The parcel cradle swings between two end stops, one for each direction. Design the post that holds the rubber of one stop; we use 200 a year.

The post stands square on a 1.5 mm aluminium rib with a 4.5 mm hole, and that face is the datum. The rubber is a ring, 12 mm outside, 6 mm inside and 8 mm long, and is glued to the post. It must lie between 13 and 21 mm from the rib, because a metal ear on the cradle strikes it from the side over exactly that length. The ear swings at 116 mm from the pivot, and the cradle's servo can push with 5 N m. The ear must never hit metal. The place is open to damp air from below.

The servo's 5 N m at 116 mm makes 43 N on the rubber, 17 mm from the rib: 0.73 N m at the foot. A 9 mm body with an M4 thread up its middle sees about 11 MPa from that, so 6061 is ample.

Every feature is round about one axis, so the post is turned from bar. The 9 mm body is 13 mm long and ends in a shoulder. A 6 mm spigot, 8 mm long, carries the ring, and its chamfered tip helps the ring on. The shoulder backs the rubber yet stays 1.5 mm inside its outer surface, out of the ear's way.

The M4 thread is 8 mm deep in a 10 mm hole. The hole stops 3 mm short of the shoulder, so the spigot stays solid.

The part in CadQuery (millimetres):

```python
"""Stop post."""

import cadquery as cq

LEAD_IN = 0.5
BAY_X = 196
BUFFER_X = 175


def bore(d, z0, z1):
    return cq.Workplane("XY", origin=(0, 0, z0)).circle(d / 2).extrude(z1 - z0)


def turned(*profile):
    """Revolves the (radius, z) corners about z."""
    return cq.Workplane("XZ").polyline(profile).close().revolve(360, (0, 0, 0), (0, 1, 0))


STOP_L, BUFFER_L = BAY_X - BUFFER_X, 8

post = (
    turned((0, 0), (4.5, 0), (4.5, STOP_L - BUFFER_L), (3, STOP_L - BUFFER_L), (3, STOP_L - LEAD_IN), (3 - LEAD_IN, STOP_L), (0, STOP_L))
    .cut(bore(4, 0, 8))
    .cut(bore(3.3, 0, 10))
)

result = post
```
